A toy robot's arms are pumped by a shaft across its chest, with one of these on each end. All stations are measured outward from the middle plane.

- Shaft: 3 mm hexagon steel, ending at 14.5 mm. Both cranks must stand in phase.
- Bearing: a bore of about 6.6 mm in a plastic case whose outer face is at 13.4 mm. On one side the hub of the shaft's gear reaches into it, out to 7.2 mm.
- Connecting rod: 2.4 mm thick, from 16.2 to 18.6 mm, with a 3.8 mm eye. Its far end is kept in place by another part.
- A rocker sweeps past at 20.7 mm.
- The rod's eye must travel on a circle of 6.8 mm radius, about 50 times a minute.
- A slipping clutch limits the rod to 31 N.
- 200,000 are needed each year, at toy cost.

With the rod limited to 31 N, a moulded pin is enough. At 3.6 mm diameter, loaded 1.4 mm from the web, it bends at 31 × 1.4 / 4.58 = 9.5 MPa. Journal, web and pin can therefore be one acetal moulding that needs no metal insert and slides well in the case.

The 6.4 mm journal starts at 7.5 mm, 0.3 mm clear of the gear's hub, and ends at 13.6 mm, 0.2 mm clear of the case. A 2.4 mm web follows, tapering in outline from 8.4 mm round the shaft to 5.4 mm round the pin. It ends 0.2 mm short of the rod. The pin stops at 20.2 mm, half a millimetre before the rocker.

The shaft presses into a hexagon socket 7 mm deep, moulded a little undersize. A corner of the hexagon lies on the line to the pin, so two cranks pushed onto the same corner stand in phase.

The model, in CadQuery:

```python
"""Arm crank."""

import math
import cadquery as cq

DRAFT = math.tan(math.radians(0.8))  # the web's sides


def polar(radius, angle, about=(0, 0)):
    return about[0] + radius * math.cos(math.radians(angle)), about[1] + radius * math.sin(math.radians(angle))


SHOULDER = (1, 205.5)
HEX = 3
ARM_SHAFT_L = 29
ARM_CRANK = (3, 182)
ARM_JOURNAL = (6.4, 7.5, 13.6)
CRANK_PIN_D = 3.6
ROCKER_R, ROCKER_TURN, ARM_SWING = 10, 25, 86
ROCKER_PIN = polar(ROCKER_R, ROCKER_TURN, SHOULDER)
ARM_THROW = (math.dist(ARM_CRANK, ROCKER_PIN) - math.dist(ARM_CRANK, polar(ROCKER_R, ROCKER_TURN - ARM_SWING, SHOULDER))) / 2
ARM_ROD_X = 17.4
ARM_ROD_T = 2.4
ROCKER_X = 20.7


def wrap(r0, r1, throw, z):
    """The outline at height z of a band laid round two circles, throw apart along X."""
    angle = math.degrees(math.acos((r0 - r1) / throw))
    return (
        cq.Workplane("XY", origin=(0, 0, z))
        .moveTo(*polar(r0, angle))
        .threePointArc((-r0, 0), polar(r0, -angle))
        .lineTo(*polar(r1, -angle, (throw, 0)))
        .threePointArc((throw + r1, 0), polar(r1, angle, (throw, 0)))
        .close()
        .val()
    )


def turned(profile, x=0):
    """A profile (r, z) revolved about the upright axis at x."""
    return cq.Workplane("XZ", origin=(x, 0, 0)).polyline(profile).close().revolve(360, (0, 0), (0, 1))


journal = ARM_JOURNAL
shaft = ARM_SHAFT_L
throw = ARM_THROW
pin_d = CRANK_PIN_D
face = ARM_ROD_X - ARM_ROD_T / 2 - 0.2
tip = ROCKER_X - 0.5

(d, start, web), r = journal, pin_d / 2

body = turned([(0, start), (d / 2 - 0.4, start), (d / 2 - 0.009 * (web - start), start + 0.3), (d / 2, web), (0, web)])

inset = DRAFT * (face - web)
arm = cq.Solid.makeLoft(
    [wrap(d / 2 + 1, r + 0.9, throw, web), wrap(d / 2 + 1 - inset, r + 0.9 - inset, throw, face)],
    True,
)
pin = turned([(0, face - 1), (r, face - 1), (r - 0.05, tip - 0.3), (r - 0.4, tip), (0, tip)], throw)

# the hexagon socket widens toward its mouth
depth = shaft / 2 - start
flats = HEX - 0.1
socket = (
    cq.Workplane("XY", origin=(0, 0, start))
    .polygon(6, (flats + 2 * 0.004 * depth) / math.cos(math.radians(30)))
    .workplane(offset=depth)
    .polygon(6, flats / math.cos(math.radians(30)))
    .loft(ruled=True)
)
lead_in = cq.Workplane(obj=cq.Solid.makeCone(2, 2 - 0.55, 0.55, pnt=cq.Vector(0, 0, start)))

result = body.union(cq.Workplane(obj=arm)).union(pin).cut(socket).cut(lead_in)
```
